The nose closes the lower end of a robot's vacuum tool and holds its suction cup and hose connection. Datum: the tool's axis and the mouth of the tool body, with the hose connection at 0°.

The body's bore is Ø64.0 at the mouth and narrows to Ø63.7 at 14 mm inside. Three M3 screws come in radially through its wall, 8 mm inside, at −90°, 30° and 150°. They are undone often.

The cup's G1/8 fitting points down on the axis, from a face 37 mm below the mouth. Its thread is 7 mm long. The hose's G1/8 fitting points outward 17 mm below the mouth, with a 9 mm thread. Each has a lock nut 3 mm thick and 13 mm across flats, tightened from inside. A 4 mm hose joins the two, so the nose itself holds no vacuum. The cup pulls with up to 24 N. Indoor use, knocks. 3,000 a year.

Since the inner hose carries the vacuum, the nose is only a bracket with a skin, and a cup moulded in ABS is enough. It is open at the top, so both lock nuts can be reached before it goes into the body.

The spigot follows the taper of the body's bore with 0.15 mm of play all round, and reaches 14 mm in. Its wall is about 3 mm at the screws, which suits M3 × 3 brass inserts set hot in Ø4 holes. Screws straight into ABS would wear out with frequent opening.

The floor is 3.2 mm, so floor and nut take 6.2 of the cup fitting's 7 mm thread. A round wall would give the hose fitting's nut no flat seat. I thicken it there to a flat pad inside and a spot face outside, about 3.9 mm apart.

A slide forms the hose port. The insert holes and two Ø3 vents are drilled in a jig.

The part in build123d (millimetres):

```python
"""Tool nose. The origin is on the tool's axis at the top face of the tool body, 93 above its mouth (z = -93); z points up, and the hose connection is at +x."""

import math
from functools import cache
from build123d import *

def spread(count, start=0):
    return [start + 360 * k / count for k in range(count)]


TOOL_D, TOOL_LENGTH, NOSE_D, NOSE_LENGTH = 68, 93, 63, 37
INSERT = 4
TOOL_WALL = 2.5
TOOL_DRAFT = math.tan(math.radians(0.6))
NOSE_TOP, NOSE_WALL, NOSE_PLAY, NOSE_PAD, AIR_HOLE = 14 - TOOL_LENGTH, 3.2, 0.15, 27.4, 10
TOOL_SCREW_Z, TOOL_SCREW_ANGLES = 8 - TOOL_LENGTH, spread(3, 42)
AIR_Z, AIR_ANGLE, NOSE_END = -TOOL_LENGTH - 17, 132, -TOOL_LENGTH - NOSE_LENGTH
NOSE_SCREW_ANGLES = [angle - AIR_ANGLE for angle in TOOL_SCREW_ANGLES]
VENT, VENT_Z, VENT_ANGLES = 3, AIR_Z + 3, (-94, -47)  # in the nose, from the hose fitting
UP = (Align.CENTER, Align.CENTER, Align.MIN)
CUT = Mode.SUBTRACT
ALONG_X = Location(Plane((0, 0, 0), x_dir=(0, 0, 1), z_dir=(1, 0, 0)))  # lays z along a side port


def half_section(points):
    """A section to revolve about z, from corners (radius, z) or (radius, z, fillet)."""
    with BuildSketch(Plane.XZ) as section:
        with BuildLine():
            Polyline(*[p[:2] for p in points], close=True)
        make_face()
        for r, z, radius in (p for p in points if len(p) == 3):
            fillet(section.vertices().sort_by_distance((r, z))[0], radius)
    return section.sketch


def turned(points, mode=Mode.ADD):
    revolve(half_section(points), Axis.Z, mode=mode)


def disc(d, z0, z1, mode=Mode.ADD):
    with Locations((0, 0, (z0 + z1) / 2)):
        Cylinder(d / 2, abs(z1 - z0), mode=mode)


def cone(d0, d1, z0, z1, mode=Mode.ADD):
    (z0, d0), (z1, d1) = sorted([(z0, d0), (z1, d1)])
    with Locations((0, 0, z0)):
        Cone(d0 / 2, d1 / 2, z1 - z0, align=UP, mode=mode)


def holes(points, d, z0, z1):
    with Locations(*points):
        disc(d, z0, z1, CUT)


def radial(z, angles):
    """Places whose z points outward from the axis."""
    return [Pos(0, 0, z) * Rot(0, 0, a) * ALONG_X for a in angles]


def tool_wall(z, inset=0):
    return (TOOL_D / 2 - inset - (z + TOOL_LENGTH / 2) * TOOL_DRAFT, z)


@cache
def nose_skin():
    r, gap = NOSE_D / 2, TOOL_WALL + NOSE_PLAY
    with BuildPart() as skin:
        turned([(0, NOSE_TOP), tool_wall(NOSE_TOP, gap + 0.8), tool_wall(NOSE_TOP - 0.8, gap), tool_wall(-TOOL_LENGTH, gap), (r + 1.2, -TOOL_LENGTH), (r, NOSE_END, 4), (0, NOSE_END)])
    return skin.part


@cache
def nose_room():
    """Inside of the nose, less a flat for the nut of the hose fitting"""
    r, floor = NOSE_D / 2 - NOSE_WALL, NOSE_END + NOSE_WALL
    with BuildPart() as room:
        turned([(0, NOSE_TOP), (r + 0.5, NOSE_TOP), (r, floor, 1.5), (0, floor)])
        lean = (NOSE_TOP - floor) * TOOL_DRAFT
        with BuildSketch(Plane.XZ):
            Polygon((NOSE_PAD, floor), (NOSE_D, floor), (NOSE_D, NOSE_TOP), (NOSE_PAD + lean, NOSE_TOP), align=None)
        extrude(amount=r, both=True, mode=CUT)
        disc(AIR_HOLE, NOSE_END, floor)
    return room.part


@cache
def nose_port():
    """Hole and spot face of the hose fitting, on the nose's +x side."""
    with BuildPart() as port:
        with Locations(*radial(AIR_Z, [0])):
            disc(AIR_HOLE, NOSE_PAD - 1, NOSE_D / 2)
            cone(17, 18, NOSE_D / 2, NOSE_D)
    return port.part


with BuildPart() as nose:
    add(nose_skin())
    add(nose_room(), mode=CUT)
    add(nose_port(), mode=CUT)
    holes(radial(TOOL_SCREW_Z, NOSE_SCREW_ANGLES), INSERT, TOOL_D / 4, TOOL_D)
    holes(radial(VENT_Z, VENT_ANGLES), VENT, TOOL_D / 4, TOOL_D)

result = nose.part
```
